In a robot's wrist, a train of spur gears drives the shaft that turns the gripper. We need the last gear of that train. Distances are in mm outward from the face of the shaft's bearing.

- Shaft Ø15, ending at 23, with a 5 × 5 × 18 key from 3 to 21.
- The bearing's inner ring is Ø17.9 outside. The gear sets itself against that ring and must touch nothing else there.
- The idler that drives it has 27 teeth of module 2, from 2 to 14, with its axis 90 away.
- A similar train turns at another speed, with its outer face at −1.
- A cover closes the space at 30.
- Peak torque 13.8 Nm, up to 1,920 rpm, in grease, both ways.
- The gear must not wander along the shaft.
- Make 400 a year.

With 90 mm between axes and 27 teeth on the idler, this gear gets 90 − 27 = 63 teeth and a tip diameter of 130.

A collar of Ø17.8 × 2 bears on the inner ring only. It puts the teeth level with the idler and keeps the gear 3 mm off the neighbouring train. The keyway is deeper than the collar's wall, so it simply runs out through it.

The face is 12 mm, as on the idler. Peak tooth load is 13.8/0.063 = 219 N, or about 22 MPa at the root. On the outer side a Ø34 hub, 9 long, brings the seat to the shaft's end and gives the key its full length. An M5 set screw in the hub, a quarter turn from the key, holds the gear along the shaft.

At 12.7 m/s the flanks need to be hard and true: 16MnCr5, hobbed, broached, case-hardened, ground in the bore, then honed.

The part in CadQuery (millimetres):

```python
"""Large spin gear. z points outward from the inner face of the teeth; the bearing's face lies at z = -2."""

import math
import cadquery as cq


class Wheel:
    """Spur gear with a hub, and a collar that bears on a bearing's inner ring."""

    def __init__(self, teeth, face, bore, hub, hub_length, collar, collar_length):
        self.teeth = teeth
        self.face = face
        self.bore = bore
        self.hub = hub
        self.hub_length = hub_length
        self.collar = collar
        self.collar_length = collar_length


def polar(r, angle):
    return r * math.cos(math.radians(angle)), r * math.sin(math.radians(angle))


def evenly(count, first=0):
    return [first + 360 * k / count for k in range(count)]


KEYS = {12: (4, 4, 2.5), 15: (5, 5, 3), 16: (5, 5, 3), 24: (8, 7, 4), 30: (5, 5, 3), 32: (10, 8, 5), 35: (6, 6, 3.5)}
SET_SCREW = 5
WRIST_MODULE = 2
LARGE_TEETH = 63
SIDE_FACE = 12
LARGE_SPIN_WHEEL = Wheel(LARGE_TEETH, SIDE_FACE, 15, 34, 9, 17.8, 2)


def keyway_top(d):
    return d / 2 - KEYS[d][2] + KEYS[d][1] + 0.3


def flank(module, teeth, radius, backlash):
    """Half the angle that a 20 degree involute tooth takes at that radius."""
    base, involute = module * teeth / 2 * math.cos(math.radians(20)), lambda a: math.tan(a) - a
    return math.degrees((math.pi * module / 2 - backlash) / (module * teeth) + involute(math.radians(20)) - involute(math.acos(min(base / radius, 1))))


BACKLASH = 0.04


def gear(module, teeth, backlash=BACKLASH):
    """Involute teeth, the first on +x."""
    root, tip = module * (teeth / 2 - 1.25), module * (teeth / 2 + 1)
    radii = [root + (tip - root) * k / 5 for k in range(6)]
    half = [flank(module, teeth, r, backlash * module) for r in radii]
    sketch = cq.Workplane("XY").moveTo(*polar(root, -half[0]))
    for a in evenly(teeth):
        rising = [polar(r, a - h) for r, h in zip(radii, half)]
        falling = [polar(r, a + h) for r, h in zip(radii[::-1], half[::-1])]
        sketch = (
            sketch.spline(rising[1:], includeCurrent=True)
            .threePointArc(polar(tip, a), falling[0])
            .spline(falling[1:], includeCurrent=True)
            .threePointArc(polar(root, a + 180 / teeth), polar(root, a + 360 / teeth - half[0]))
        )
    return sketch.close()


w = LARGE_SPIN_WHEEL

z0, z1 = -w.collar_length, w.face + w.hub_length

part = (
    gear(WRIST_MODULE, w.teeth)
    .extrude(w.face)
    .faces(">Z").workplane().circle(w.hub / 2).extrude(w.hub_length)
    .faces("<Z").workplane().circle(w.collar / 2).extrude(w.collar_length)
    .faces(">Z").workplane().hole(w.bore)
    .faces("<Z or >Z").edges().chamfer(0.3)
)

keyway = cq.Workplane("XY", origin=(0, 0, z0)).box(
    keyway_top(w.bore), KEYS[w.bore][0], z1 - z0, centered=(False, True, False)
)
set_screw = (
    cq.Workplane("XZ", origin=(0, 0, w.face + w.hub_length / 2))
    .circle(SET_SCREW / 2)
    .extrude(-w.hub)
)

result = part.cut(keyway).cut(set_screw)
```
